Pressing a pressure transducer on its gasket, against 689 bar, is this part's whole task. The transducer lies in the cap of a cylinder: its flange is 17 mm across, with the upper face 8.5 mm below the cap's top, and an 11 mm stem with solder pins stands up from it. The cap has an M20 × 1.5 thread, 10 mm deep from the top. If liquid reaches the gasket's rim, the thrust is 68.9 × 227 = 15.6 kN. A housing with a 30 mm hole in its floor is set over the part later, the cable is soldered on last, and 400 a year are needed.

The stem has to pass through, so this is a hollow screw with a 12 mm bore. Its foot bears on the flange between 12 and 17 mm, an area of 114 mm², which makes 137 MPa at 15.6 kN before any tightening. I choose 17-4PH stainless for that, well above what the load asks, and turn the part from hexagon bar.

The M20 × 1.5 thread is 8.5 mm long, just the depth from the cap's top to the flange. A 17.8 mm relief, 3 mm long, follows it. The head therefore stays 3 mm above the cap and can never land there before the gasket is squeezed.

The head is a 24 mm hexagon, 6 mm high, for a socket from above. Its corners are turned down to 27 mm, so the housing's 30 mm hole drops over it.

The model, in OpenSCAD:

```openscad
// Transducer nut, head up. z = 0 is its foot, on the flange 8.5 mm below the cap's top.

$fn = 96;
eps = 0.01;

GLAND_NUT = [[9, 0], [10, 1], [10, 8.5], [8.9, 8.5], [8.9, 11.5], [13.5, 11.5], [13.5, 16.5], [12.5, 17.5]];
GLAND_NUT_BORE = 12;
GLAND_NUT_FLATS = 24;

function top(profile) = profile[len(profile) - 1][1];

// The half section inside a turned outline of [radius, z].
module solid_section(profile, bore = 0) {
    polygon(concat([[bore / 2, profile[0][1]]], profile, [[bore / 2, top(profile)]]));
}

module hexagon(flats) {
    circle(r = flats / 2 / cos(30), $fn = 6);
}

intersection() {
    rotate_extrude()
        solid_section(GLAND_NUT, GLAND_NUT_BORE);
    translate([0, 0, -eps])
        linear_extrude(top(GLAND_NUT) + 2 * eps)
            hexagon(GLAND_NUT_FLATS);
}
```
